- Push button on the hood of a laboratory instrument. It passes a finger's press to a small switch on a circuit board.
- Heights are from the board's top face. The switch body ends at 3.5 mm. Its round button, 3.5 mm across, ends at 7 mm and travels 0.25 mm at 3.5 N.
- The hood has a 22.8 mm hole over the switch, widened to 25.8 mm up to a height of 7.2 mm.
- The hood's curved outer surface lies about 17 to 20 mm above the board.
- The button must not fall out or be pulled out.
- It is wiped with 70% ethanol.
- Three in each instrument, 600 a year.

Acetal slides dry in a painted hole and stands ethanol. The shape is round throughout, so it is turned from bar and needs no mould at 600 a year.

The body is 22 mm across, which leaves 0.4 mm all round in the hood's hole. At its foot a flange, 24.8 mm wide and 1.5 mm thick, is 1 mm wider than the hole on every side, so the key cannot come out. The flange's top stands 0.7 mm below the hood's step, and the key does not rub there at rest.

A blind hole underneath, 3.4 mm wide and 2 mm deep, grips the 3.5 mm button. The key's foot then sits 5 mm above the board. That leaves 1.5 mm to the switch body, against 0.25 mm of travel.

With a length of 12.8 mm, the top comes to 17.8 mm, roughly level with the hood. Its rim has a 0.8 mm chamfer.

The model, in CadQuery:

```python
"""Key. Heights here are from its foot, which sits 5 mm above the board."""

import cadquery as cq

KEY_D = 22

r = KEY_D / 2
key = (
    cq.Workplane("XY")
    .circle(r + 1.4)
    .extrude(1.5)
    .union(cq.Workplane("XY").circle(r).extrude(12.8))
    .faces(">Z")
    .edges()
    .chamfer(0.8)
)
key = key.faces("<Z").workplane(origin=(0, 0, 0)).hole(3.4, 2)  # tight on the switch's 3.5 button

result = key
```
